At least 20 capped 1.5 ml tubes (body 10.8 mm, 17° cone 18 mm long, length 41.3 mm with the cap, cap 13 x 16.3 mm) and three strips of eight 0.2 ml tubes (body 6 mm, 17° cone 11 mm long, pitch 9 mm) are held at 4 to 95 °C in this exchangeable part while it moves on a 2 mm circle at up to 1,500 rpm. It lies on a flat 126 x 85 mm plate with M4 threads at (±58.5, ±22) mm from the centre and 3 mm pins, 3 mm proud, at (±58.5, 34) mm, under a lid 118 x 88 mm inside whose ceiling is 47 mm above the plate. A spill tray, its floor 4 mm above the plate, is fixed to it by M3 screws at (±58.5, 0) mm; the counterweight suits 0.3 to 0.6 kg, and 1,000 a year are made.

Caps of 13 x 16.3 mm fit a pitch of 15 x 17 mm, which gives 25 large wells. Two rows of eight on each side, at 9 mm, take four strips.

Heat enters a tube through its cone, so the wells follow the 17 degrees. The large ones are 31.5 mm deep and end about 0.8 mm below the tube's tip, so the cone seats first. In the small wells only drills reach below 5 mm diameter, and there the wall stands 0.12 mm back.

Aluminium conducts well and is light. The middle is 33 mm high, which puts the caps 3 mm under the lid; the banks for the strips need only 18 mm. Slits 2 mm wide between the large wells remove another 68 g that would have to be heated and swung, and leave about 0.47 kg. They run straight through, so a saw can cut them.

Ledges 4 mm thick at both ends take the screws and the tray. The block is milled from bar.

CAD program (FreeCAD, mm):

```python
"""Block."""

import math
import FreeCAD as App
import Part
from FreeCAD import Vector

BLOCK_W, BLOCK_D, BLOCK_H, BANK_H, LEDGE_W, LEDGE_T = 108, 85, 33, 18, 126, 4
COLUMNS, COLUMN_PITCH, SLIT, SLIT_Z = 5, (15, 17), 2, 7
WELL_D, WELL_STRAIGHT, WELL_ANGLE, WELL_TIP = 11, 12, 8.5, 6  # both tubes have a cone of 17 degrees included
SMALL_D, SMALL_STRAIGHT, SMALL_TIP, SMALL_DEEP = 6.1, 3.5, 3.2, 14.4
SMALL_SEAT, SMALL_RELIEF = 5, 0.12  # the tube bears on the cone down to this diameter; below it, where only drills reach, the cone stands back
SMALL_X, SMALL_ROWS, SMALL_PITCH, LEAD_IN = (-49.5, -40.5, 40.5, 49.5), 8, 9, 0.5  # pitch of ANSI/SLAS 4, for strips of eight
BLOCK_HOLES = (117, 44)
PILOTS = [(s * BLOCK_HOLES[0] / 2, 34) for s in (-1, 1)]
WELLS = [((i - COLUMNS // 2) * COLUMN_PITCH[0], (j - COLUMNS // 2) * COLUMN_PITCH[1]) for i in range(COLUMNS) for j in range(COLUMNS)]
SMALL_WELLS = [(x, (j - (SMALL_ROWS - 1) / 2) * SMALL_PITCH) for x in SMALL_X for j in range(SMALL_ROWS)]
PIN_D = 3
M4_CLEAR = 4.5


def tan(degrees):
    return math.tan(math.radians(degrees))


def turned(*outline):
    """A solid of revolution about Z through (radius, height) points."""
    points = [Vector(r, 0, z) for r, z in outline]
    face = Part.Face(Part.makePolygon(points + points[:1]))
    return face.revolve(Vector(0, 0, 0), Vector(0, 0, 1), 360)


def round_ended(z, ball, *outline):
    """As turned, but from a ball end at the height z, which runs into the tubes' cone."""
    def on_ball(degrees):
        a = math.radians(degrees)
        return Vector(ball * math.cos(a), 0, z + ball + ball * math.sin(a))

    start, end = Vector(0, 0, z), on_ball(-WELL_ANGLE)
    tip = Part.Arc(start, on_ball(-45 - WELL_ANGLE / 2), end).toShape()
    sides = Part.makePolygon([end] + [Vector(r, 0, h) for r, h in outline] + [start])
    face = Part.Face(Part.Wire([tip] + sides.Edges))
    return face.revolve(Vector(0, 0, 0), Vector(0, 0, 1), 360)


WELL_DEEP = WELL_STRAIGHT + (WELL_D - WELL_TIP * tan(45 - WELL_ANGLE / 2)) / 2 / tan(WELL_ANGLE)


def small_depth(d):
    """How far down a small well's cone has this diameter."""
    return SMALL_STRAIGHT + (SMALL_D - d) / 2 / tan(WELL_ANGLE)


def well_mouth(d, straight):
    return (d / 2, -straight), (d / 2, -LEAD_IN), (d / 2 + LEAD_IN, 0), (0, 0)


def large_well():
    """It follows the tube's cone as far as its round tip."""
    return round_ended(-WELL_DEEP, WELL_TIP / 2, *well_mouth(WELL_D, WELL_STRAIGHT))


def small_well():
    relief = [(d / 2, -small_depth(d - 2 * SMALL_RELIEF)) for d in (SMALL_TIP, SMALL_SEAT)]
    return turned((0, -SMALL_DEEP - SMALL_TIP / 2 / tan(59)), (SMALL_TIP / 2, -SMALL_DEEP), *relief, (SMALL_SEAT / 2, -small_depth(SMALL_SEAT)), *well_mouth(SMALL_D, SMALL_STRAIGHT))


def box(w, d, h, x=0, y=0, z=0):
    """A box that stands centred on the point."""
    return Part.makeBox(w, d, h, Vector(x - w / 2, y - d / 2, z))


def hole(r, x, y):
    """A cylinder right through the ledge."""
    return Part.makeCylinder(r, LEDGE_T + 2, Vector(x, y, -1))


size = [COLUMNS * pitch - SLIT for pitch in COLUMN_PITCH]
block = box(LEDGE_W, BLOCK_D, LEDGE_T).multiFuse([
    box(BLOCK_W, BLOCK_D, BANK_H),
    box(*size, BLOCK_H),
]).removeSplitter()

slits = [i - (COLUMNS - 2) / 2 for i in range(COLUMNS - 1)]
for i in slits:
    block = block.cut(box(SLIT, BLOCK_D, BLOCK_H, x=i * COLUMN_PITCH[0], z=SLIT_Z))
for i in slits:
    block = block.cut(box(size[0], SLIT, BLOCK_H, y=i * COLUMN_PITCH[1], z=BANK_H))
block = block.removeSplitter()

large, small = large_well(), small_well()
block = block.cut([large.translated(Vector(x, y, BLOCK_H)) for x, y in WELLS])
block = block.cut([small.translated(Vector(x, y, BANK_H)) for x, y in SMALL_WELLS])

hole_x, hole_y = BLOCK_HOLES[0] / 2, BLOCK_HOLES[1] / 2
holes = [hole(M4_CLEAR / 2, x, y) for x in (-hole_x, hole_x) for y in (-hole_y, hole_y)]
holes += [hole(1.5, x, 0) for x in (-hole_x, hole_x)]
holes += [hole(PIN_D / 2 + 0.1, x, y) for x, y in PILOTS]
block = block.cut(holes)

result = block
Part.show(result)
```
